The two moving uprights of a stacker's mast need a tie at their lower ends, and the fork carriage needs something to come down on. Positions are from the lift cylinder's axis, toward the forks positive.

- Uprights: channels with outer faces at ±275 mm, reaching from -78 to +52. Their ends have M10 threads at ±259, -65 and +39.
- The carriage lands on two cheeks, 20 thick, centred at ±207. Worst case 9.3 kN on one of them.
- The tie passes the standing cylinder (radius 30) and a sensor at its left, whose flange, 4 high, reaches +44 and 181 out. The screw heads on it reach +40.
- The carriage plate hangs at +72. The fixed mast begins at ±280.
- A limit switch looks at the front from -80 and must see one unbroken face with the upright.
- 24 mm of height is free below the uprights.
- 300 a year.

The cylinder stands in the middle, so a straight plate won't do. I cut a U from S355 plate, 20 thick: a pad under each upright and a bar joining them behind the cylinder. That leaves 4 mm below it.

The pads reach inward to 190, so the cheek's full thickness lands on them. Each cheek presses 52 mm inside the screws: 9.3 kN x 52 mm = 484 N m. At the screws, two countersinks 23.4 wide leave 93 mm of the pad's 140, so that is 78 MPa at most.

The bar is 17 wide, from +45 to +62. It passes the sensor's screw heads by 5 mm, its flange by 1 and the carriage plate by 10. Where bar and pads meet, the corners have a radius of 10.

Outside, the plate is no wider than the uprights and keeps 5 mm to the fixed mast. In front it is flush with them, so the limit switch keeps its 2 mm gap. The four M10 screws are countersunk from below, because heads would use up the gap.

The part in FreeCAD (millimetres):

```python
"""Mast foot. Ties the inner channels behind the cylinder; the carriage comes down on it.

y runs toward the forks, and the cylinder's axis stands at y = -112; z = 0 is the plate's lower face.
"""

import FreeCAD as App
import Part
from FreeCAD import Vector

SIDES = (1, -1)
CLEAR = {3: 3.4, 4: 4.5, 5: 5.5, 6: 6.6, 8: 9, 10: 11, 12: 13.5, 16: 17.5}  # ISO 273 medium
SUNK_HEAD, SUNK_BY = {8: 17.9, 10: 22.4, 12: 26.9}, 0.5  # ISO 10642, and how far it lies under the face
BEAM_REAR = -50
BULKHEAD_Y = -220
BULKHEAD_T = 20
MAST_X = 333
MAST_FRONT = BULKHEAD_Y + BULKHEAD_T
CHANNEL_W = 130
CHANNEL_H = 53
MAST_GAP = 5
OUTER_Y = MAST_FRONT + CHANNEL_W / 2
INNER_X, INNER_Y = MAST_X - CHANNEL_H - MAST_GAP, OUTER_Y + 10
FOOT_T = 20
FOOT_REAR = BEAM_REAR
FOOT_BAR = 17
FOOT_GAP_X = 190
FOOT_SCREW_X, FOOT_SCREW_Y = 16, 52  # from the back of an inner channel and off its middle, so that the foot is no wider than the channels


def both_sides(half):
    """A whole outline from its right half."""
    return [*half, *((-x, y) for x, y in reversed(half))]


def level(points, z):
    return [Vector(x, y, z) for x, y in points]


def countersinks(points, d, depth):
    """Through holes from below for countersunk screws."""
    r, mouth = CLEAR[d] / 2, SUNK_HEAD[d] / 2 + SUNK_BY
    sink = mouth - r
    holes = []
    for point in points:
        head = Part.makeCone(mouth, r, sink, point)
        shank = Part.makeCylinder(r, depth - sink, point + Vector(0, 0, sink))
        holes.append(head.fuse(shank))
    return holes


FOOT_SCREWS = [(s * (INNER_X - FOOT_SCREW_X), INNER_Y + y) for s in SIDES for y in (-FOOT_SCREW_Y, FOOT_SCREW_Y)]

front = INNER_Y - CHANNEL_W / 2  # flush with the channels, to pass the top limit switch
plan = level(both_sides([(FOOT_GAP_X, FOOT_REAR - FOOT_BAR), (FOOT_GAP_X, front), (INNER_X, front), (INNER_X, FOOT_REAR)]), 0)
foot = Part.Face(Part.makePolygon(plan + plan[:1])).extrude(Vector(0, 0, FOOT_T))

# the two inner corners, where the bar meets the legs
corners = [
    e for e in foot.Edges
    if abs(abs(e.CenterOfMass.x) - FOOT_GAP_X) < 0.01
    and abs(e.CenterOfMass.y - (FOOT_REAR - FOOT_BAR)) < 0.01
    and abs(e.CenterOfMass.z - FOOT_T / 2) < 0.01
]
foot = foot.makeFillet(10, corners)

for hole in countersinks(level(FOOT_SCREWS, 0), 10, FOOT_T):
    foot = foot.cut(hole)

result = foot.removeSplitter()
Part.show(result)
```
